- Holds the pump-control board of a spraying drone while soft potting is poured over it, and mounts it on the deck.
- Datum: board centre, on its underside.
- Board: 90 × 70 × 1.6 mm, with 6.8 mm holes at (±40, ±30). Solder tails stand out below it.
- Potting: 3.6 mm deep over the board. Sealed plugs and a capacitor rise through it.
- Deck: four M3 standoffs at the same places, 4.2 mm across, their tops 7 mm above the deck.
- The potted module must unscrew from above without cutting the potting.
- 44.4 V on board: flame rating V0.
- Vibration, wash water, pesticide.
- 6,000 a year.

The tray is a mould for the potting first and a bracket second. It is an open box, injection moulded in flame-rated PC-ABS, with 1.6 mm walls and 0.6 mm of room round the board at the rim.

Four 8 mm posts hold the board 2.1 mm off the floor, so the solder tails are clear and potting can run beneath. Above the board the posts go on at 6.6 mm, through its 6.8 mm holes, and so locate it. They end level with the rim, 5.5 mm up, while the potting stops 0.3 mm lower. The screw heads therefore stay dry and in reach.

From below, each post has a 4.6 mm socket for the standoff, which ends at the board's underside, on a stainless steel sleeve moulded into the upper post. The screw then clamps metal to metal and never squeezes the board. A plastic seat would be too small: between a 3.4 mm hole and the edge of the standoff it is a ring 0.4 mm wide, or 4.8 mm², and an M3 screw at 0.5 N m pulls about 830 N, which makes 175 MPa, three times what PC-ABS stands, though steel bears it. The sleeve is 4.5 mm across and 5.5 mm long, with 1 mm of plastic round it. Its bore is 3.4 mm, so that all four screws find their standoffs in spite of the moulding's shrinkage. The 4.2 mm standoff bears on the sleeve alone, so a groove round the sleeve, 0.15 mm deep, locks it in the plastic and carries the tray. The sleeves go into the mould at about 100 °C, so that the plastic shrinks less tightly on them and is less apt to crack; the potting keeps pesticide off nearly all of the post's outside. The tray hangs 3.3 mm above the deck. Walls have 1° of draft, and the inside corners along the floor are rounded; those at each post's step stay sharp, so that the board seats flat.

CAD program (CadQuery, mm):

```python
"""Spray tray."""

import math
import cadquery as cq

THIN_COVE, TIP_COVE = 0.8, 0.5  # inside corners of the mouldings: half the wall, or what the piece next to them leaves
SPRAY_HOLES = [(x, y) for x in (40, -40) for y in (30, -30)]
SPRAY_PLAN = [(45, -35), (45, 35)]
TRAY_FLOOR = -2.1
TRAY_TOP = 5.5
TRAY_POST = 6.6
SLEEVE_D = 4.5  # moulded into each post, with a bore of 3.4; takes the screw's clamp
SLEEVE_GROOVE = (4.2, 2, 3.5)  # d, from, to; the plastic in it carries the tray


def outline(by, z, r):
    """The plan grown by a margin, at height z, with corners of radius r."""
    x, y = SPRAY_PLAN[1]
    sketch = cq.Sketch().rect(2 * (x + by), 2 * (y + by)).vertices().fillet(r)
    return sketch.moved(cq.Location(cq.Vector(0, 0, z)))


def tub(by, z, r, cove, draft=1):
    """A block from z up to the tray's top, narrowed toward z by the draft; its bottom rim is rounded."""
    lean = (TRAY_TOP - z) * math.tan(math.radians(draft))
    return (
        cq.Workplane()
        .placeSketch(outline(by - lean, z, r), outline(by, TRAY_TOP, r))
        .loft(ruled=True)
        .faces("<Z")
        .edges()
        .fillet(cove)
    )


def post(d, z0, z1, draft=0):
    """Round bosses at the screws, d across at z0; draft narrows them toward z1."""
    return (
        cq.Workplane(origin=(0, 0, z0))
        .pushPoints(SPRAY_HOLES)
        .circle(d / 2)
        .extrude(z1 - z0, taper=draft)
    )


low = TRAY_FLOOR - 1.6

tray = (
    tub(2.2, low, 3, 3 * THIN_COVE)
    .cut(tub(0.6, TRAY_FLOOR, 2, THIN_COVE))
    .union(post(8, TRAY_FLOOR, 0, 1))
)

# feet of the posts
tray = (
    tray.edges("%CIRCLE")
    .filter(lambda e: abs(e.Center().z - TRAY_FLOOR) < 1e-3 and abs(e.radius() - 4) < 1e-3)
    .fillet(TIP_COVE)
)

result = (
    tray.union(post(TRAY_POST, 0, TRAY_TOP, 0.6))
    .cut(post(4.6, low, 0, 0.6))
    .cut(post(SLEEVE_D, 0, SLEEVE_GROOVE[1]))  # the sleeve fills these three
    .cut(post(*SLEEVE_GROOVE))
    .cut(post(SLEEVE_D, SLEEVE_GROOVE[2], TRAY_TOP))
)
```
